We need the toothed wheel that drives the belt of a small crawler track. Two sit on each drive shaft and share a peak of 31 N m.

Measure along the shaft from its shoulder, outward.
- **Shaft:** 15 mm diameter, with a 17 mm shoulder at 0. A round-ended key, 5 × 5 × 10, lies from 0.25 to 10.25 and stands 2 mm proud.
- **Bearing:** its inner ring must be clamped at 10.5.
- **Fixed walls:** one at −0.5. Another at 9.0 has a 25 mm hole round the shaft.
- **Belt:** T10 with its pitch line at radius 38.2. The lands between its teeth run at radius 37.3 and its tooth tips at 34.8.

The belt may bring in oil and scale. The crawler should stay light. We build 120 wheels a year.

A pitch radius of 38.2 mm at 10 mm pitch gives 24 teeth. The wall at 9.0 limits the toothed disc, so I make it 8 mm wide, which leaves 1 mm. A 23 mm hub passes through the 25 mm hole and reaches the bearing at 10.5. It also gives the key its full length.

The key decides the material. Half of 31 N m at 7.5 mm radius is 2.1 kN, on a straight flank of about 5 × 2 mm. That is roughly 200 MPa, which 7075 bears with margin and at low weight.

The tooth gaps go down to radius 34.5, 0.3 mm below the belt's tips, and the lands rest on a rim of radius 37.25. Six 14 mm holes lighten the disc and leave 5 mm under the tooth gaps.

The blank is turned, the teeth are milled, and the keyway is broached. Anodising guards the teeth against scale.

The part in CadQuery (millimetres):

```python
"""Sprocket."""

import cadquery as cq

SPROCKET_TEETH = 24
BELT_LAND = 37.3
BELT_TIP = 34.8
DRIVE_BEARING = (15, 28, 7)
BEARING_X = 30
SPROCKET_X, SPROCKET_W, SPROCKET_HUB = 19.5, 8, 23


def stepped(steps, bore, edge=0.3):
    """A turned piece from steps (diameter, from, to), with both ends chamfered."""
    side = [p for d, z0, z1 in steps for p in ((d / 2, z0), (d / 2, z1))]
    (r0, z0), (r1, z1) = side[0], side[-1]
    inside = [(bore / 2 + edge, z1), (bore / 2, z1 - edge), (bore / 2, z0 + edge), (bore / 2 + edge, z0)]
    profile = [(r0 - edge, z0), (r0, z0 + edge), *side[1:-1], (r1, z1 - edge), (r1 - edge, z1), *inside]
    return cq.Workplane("XZ").polyline(profile).close().revolve(360, (0, 0, 0), (0, 1, 0))


def keyway(bore, width, over, length):
    return cq.Workplane("XY").box(bore / 2 + over, width, length, centered=(False, True, False))


tip, root = BELT_LAND - 0.05, BELT_TIP - 0.3
length = BEARING_X - SPROCKET_X

# T10, 24 teeth
wheel = stepped([(2 * tip, 0, SPROCKET_W), (SPROCKET_HUB, SPROCKET_W, length)], DRIVE_BEARING[0])

gap = (
    cq.Workplane("XY")
    .polyline([(tip + 1, -3.8), (tip + 1, 3.8), (root, 2.2), (root, -2.2)])
    .close()
    .extrude(SPROCKET_W)
    .edges("|Z and <X")
    .fillet(1.6)
)
for k in range(SPROCKET_TEETH):
    wheel = wheel.cut(gap.rotate((0, 0, 0), (0, 0, 1), k * 360 / SPROCKET_TEETH))

windows = cq.Workplane("XY").polarArray(22.5, 0, 360, 6).circle(7).extrude(SPROCKET_W)
wheel = wheel.cut(windows)
wheel = wheel.cut(keyway(DRIVE_BEARING[0], 5, 2.3, length))

result = wheel
```
